An indoor robot must notice a stair before its wheels reach it. Design the carrier for one infrared distance sensor, 4,500 a year. It goes on an upright steel tab, 48 mm wide, between the tab and an obstacle sonar. Datum: the tab's outer face, midway between its two M3 threads, which are 37 mm apart and 70 mm above the floor. The tab is bent up from the chassis plate, whose underside lies 12 mm below the threads. The sonar's ears use the same two screws, and its housing needs a flat behind it. The distance sensor has two M3 ears at 37 mm pitch, stands 13 mm off its seat, is 8.4 mm high at its front and reads from 40 to 300 mm. Its beam must strike the floor about 80 mm ahead of the tab's face. A castor's wheels swivel from 35 mm below the threads downward, so stay above that; its stem, centred 16 mm behind the tab's face, is 20 mm across down to 22 mm below the threads, where its spacer ends, and 15 mm across below that. Sensor and sonar weigh 12 g together; the only load is vibration.

One sheet can serve both sensors: an upright plate clamped behind the sonar and a lower leg that aims the distance sensor. The load is negligible, so 1.5 mm DC01 is chosen to hold clinched nuts, not for strength. Laser cutting and one fold make it.

The plate is as wide as the tab, 48 mm, and has two 3.4 mm holes at 37 mm for the shared screws. The leg starts 15 mm below them and folds back by 30°, so the sensor looks 30° below the horizontal. Its seat then lies about 47 mm above the floor and 2.4 mm behind the tab's face. The beam lands 47.4 / tan 30° = 82 mm further on, 80 mm ahead of the face, and its length is well inside the sensor's range.

Two 4.2 mm holes in the leg take M3 clinch nuts, since no spanner reaches behind it. The leg ends 28 mm below the threads. Its back lies 3.8 mm behind the tab's face where the castor's spacer ends and 6.7 mm behind it at the leg's own end; the stem starts at 16 - 10 = 6 mm and 16 - 7.5 = 8.5 mm there, so the leg passes about 2 mm ahead of it. The sensor hangs lower: its front edge is 22.6 + 4.2 cos 30° + 13 sin 30° = 32.7 mm below the threads, 2.3 mm above the castor's wheels. Over a castor its plug must point up; pointing down, it would reach 36 mm below the threads and be struck by the wheels.

The part in FreeCAD (millimetres):

```python
"""Sensor bracket. It lies between a tab of the chassis and a sonar. Its origin is the datum on the tab's face; y points up and z outward."""

import math
import FreeCAD as App
import Part
from FreeCAD import Vector

SIDES = (1, -1)  # left, right
RANGER_Z = 70
RANGER_PITCH = 37
RANGER_TAB = (48, 77)
EDGE_T = 1.5
EDGE_BEND_Z = 55
EDGE_DIP = 30
EDGE_SEAT = 7
CLINCH = {3: (4.2, 6.3, 1.5), 4: (5.4, 7.9, 2), 8: (10.5, 12.7, 5.5)}
X, Y, Z = Vector(1, 0, 0), Vector(0, 1, 0), Vector(0, 0, 1)


def sin(angle):
    return math.sin(math.radians(angle))


def cos(angle):
    return math.cos(math.radians(angle))


def sheet(width, bottom, top, thick, corner=3):
    """A flat plate from y = bottom to y = top, with its top corners rounded."""
    box = Part.makeBox(width, top - bottom, thick, Vector(-width / 2, bottom, 0))
    corners = [e for e in box.Edges
               if abs(e.CenterOfMass.y - top) < 0.01 and abs(e.CenterOfMass.z - thick / 2) < 0.01]
    return box.makeFillet(corner, corners)


def flange(edge, out, normal, width, thick, angle, length):
    """A bend and the leg beyond it. edge: the middle of the bend's start on the sheet's underside; a positive angle folds toward normal."""
    plane = App.Placement(edge, App.Rotation(out.cross(normal), out, normal, "ZXY"))
    hinge = Vector(0, 0, 2 * thick if angle > 0 else -thick)
    axis = X if angle > 0 else -X
    profile = Part.Face(Part.makePolygon([
        Vector(-width / 2, 0, 0),
        Vector(width / 2, 0, 0),
        Vector(width / 2, 0, thick),
        Vector(-width / 2, 0, thick),
        Vector(-width / 2, 0, 0),
    ]))
    bend = profile.revolve(hinge, axis, abs(angle))
    leg = sheet(width, 0, length, thick).rotated(hinge, axis, abs(angle))
    return bend.fuse(leg).transformed(plane.toMatrix())


def ranger_nuts(seat, thick):
    way = seat.Rotation.multVec(-Z)
    return [(seat.multVec(Vector(s * RANGER_PITCH / 2, 0, -thick)), way, 3) for s in SIDES]


def clinch_holes(nuts, thick):
    return [Part.makeCylinder(CLINCH[d][0] / 2, thick, at, -way) for at, way, d in nuts]


EDGE_LOOK, EDGE_LEG = Vector(0, -sin(EDGE_DIP), cos(EDGE_DIP)), Vector(0, -cos(EDGE_DIP), -sin(EDGE_DIP))
EDGE_PLANE = App.Placement(
    Vector(0, EDGE_BEND_Z - RANGER_Z, -EDGE_T) + EDGE_LOOK * (2 * EDGE_T) + EDGE_LEG * EDGE_SEAT,
    App.Rotation(-X, EDGE_LEG, EDGE_LOOK, "ZXY"),
)  # an edge sensor's seat on its bracket

t, width, low = EDGE_T, RANGER_TAB[0], EDGE_BEND_Z - RANGER_Z
plate = sheet(width, low, RANGER_TAB[1] - RANGER_Z, t)
bracket = plate.fuse(flange(Vector(0, low, 0), -Y, Z, width, t, -EDGE_DIP, 2 * EDGE_SEAT - 1)).removeSplitter()
holes = [Part.makeCylinder(1.7, t, Vector(s * RANGER_PITCH / 2, 0, 0)) for s in SIDES]
bracket = bracket.cut(holes + clinch_holes(ranger_nuts(EDGE_PLANE, t), t))

result = bracket
Part.show(result)
```
